This side bar joins drive, idler and hinges of a crawler track. One design must serve both hands. Four a year, outdoors near salt water.

Datum: midway between the axles, on the line joining them.
- Drive axis at -228.6 mm. Reducer on the track side: pilot 67, flange 107, ten M5 on 96. Motor adapter opposite: pilot 67, four M5 on 78. Each pilot takes a 68 × 1.5 O-ring.
- Idler axle at +228.6, diameter 20 with flats 16 apart, adjustable by ±10.
- Cross members, 20 wide, on the track side at -98, 5 and 108. Each has M8 threads 12 above and below the line and a 5 mm dowel on it.
- Hinge forks opposite, 60 long, at the same stations, centred 12 above the line; 5 mm dowel 20 further forward at that height.
- Tension blocks: two M5 at 186, ±13.
- Shoes pass round the bar; stay within 62 of the line.
- Chain pull up to 3.5 kN, drive torque 200 N m.

One plate can locate everything, so I mill the bar from 10 mm 6061-T6. The reducer's bore and the cross members' seats and dowel holes are cut in one set-up, which keeps the drive square to the track.

The head has a radius of 57 mm. That leaves 6.5 mm outside the reducer's threads and 5 mm to the room limit. The rest is 50 mm high.

Seats 1.5 mm deep on both faces take the cross members and forks, leaving 7 mm between. At a station, two 9 mm holes and a dowel leave 27 × 7 = 189 mm². Even the whole 3.5 kN gives only 19 MPa of direct stress. The reducer's 200 N m also bends the bar in its own plane: the same section has a modulus of 2150 mm³, so that adds 93 MPa. Together they make 112 MPa, under half of the 240 MPa at which 6061-T6 yields.

Recesses 71 mm across and 1.15 mm deep squeeze each O-ring by 23%. The idler's slot is 47 mm long, because its round ends stop the axle's flats early; ±10 mm remains. Screw and dowel holes are repeated above and below the line, so the same bar turns over for the other track.

The part in CadQuery (millimetres):

```python
"""Inner bar."""

import cadquery as cq

CLEAR = {3: 3.4, 4: 4.5, 5: 5.5, 6: 6.6, 8: 9.0, 10: 11.0}
SEAT_PLAY = 0.1
LEAD_IN = 0.5
PITCH = 25.4
SPAN = 18
AXLES = SPAN * PITCH
BAR_T = 10
INNER_H = 50
HEAD_R = 57
BAR_NOSE = 30
SEAT = 1.5
MID_Y, HINGE_PITCH = 5, 103
STATIONS = [MID_Y + k * HINGE_PITCH for k in (-1, 0, 1)]
CROSS_T = 20
AXLE_D = 20
AXLE_FLATS = 16
TAKE_UP = 20
TENSION_Y = 186
TENSION_SCREW_Z = 13
RED_PILOT = 67
RED_PCD = 96
RED_SCREWS = 10
ADAPTER_PCD = 78
PILOT_RECESS_D, PILOT_RECESS_DEPTH = 71, 1.15
HINGE_RISE = 12
FORK_L = 60
FORK_DOWEL_Y = 20
DOWEL_D = 5

bottom = cq.Workplane("XY")
top = cq.Workplane("XY", origin=(0, 0, BAR_T))
head_bottom = cq.Workplane("XY", origin=(-AXLES / 2, 0, 0))
head_top = cq.Workplane("XY", origin=(-AXLES / 2, 0, BAR_T))


def bar_end(body):
    """The idler's take-up slot and the tension block's threads."""
    return (
        body.copyWorkplane(top)
        .pushPoints([(AXLES / 2, 0)])
        .slot2D(AXLE_D + TAKE_UP + 7, AXLE_FLATS + SEAT_PLAY)
        .cutBlind(-BAR_T)
        .pushPoints([(TENSION_Y, s * TENSION_SCREW_Z) for s in (-1, 1)])
        .hole(5)
    )


bar = (
    cq.Workplane("XY", origin=(-AXLES / 2, 0, 0))
    .circle(HEAD_R)
    .extrude(BAR_T)
    .union(
        cq.Workplane("XY", origin=(-AXLES / 2, 0, 0))
        .box(AXLES + BAR_NOSE, INNER_H, BAR_T, centered=(False, True, False))
    )
    .edges("|Z")
    .fillet(15)
)

stations = [(y, 0) for y in STATIONS]
dowels = stations + [(y + FORK_DOWEL_Y, s * HINGE_RISE) for y in STATIONS for s in (-1, 1)]
bar = (
    bar.copyWorkplane(bottom)
    .pushPoints(stations)  # seats of the forks
    .rect(FORK_L + SEAT_PLAY, INNER_H)
    .cutBlind(SEAT)
    .copyWorkplane(top)
    .pushPoints(stations)  # seats of the cross members
    .rect(CROSS_T + SEAT_PLAY, INNER_H)
    .cutBlind(-SEAT)
    .pushPoints([(y, s * HINGE_RISE) for y in STATIONS for s in (-1, 1)])
    .hole(CLEAR[8])
    .pushPoints(dowels)  # of the cross members and the forks
    .hole(DOWEL_D)
)

bar = (
    bar.copyWorkplane(head_bottom)
    .circle(PILOT_RECESS_D / 2)  # for the O-rings of reducer and adapter
    .cutBlind(PILOT_RECESS_DEPTH)
    .copyWorkplane(head_top)
    .cboreHole(RED_PILOT, PILOT_RECESS_D, PILOT_RECESS_DEPTH)
    .edges("%CIRCLE")
    .filter(lambda e: abs(e.radius() - RED_PILOT / 2) < 0.01)
    .chamfer(LEAD_IN)
    .copyWorkplane(head_top)
    .polarArray(RED_PCD / 2, 9, 360, RED_SCREWS)
    .hole(5)
    .polarArray(ADAPTER_PCD / 2, 0, 360, 4)
    .hole(5)
)

result = bar_end(bar)
```
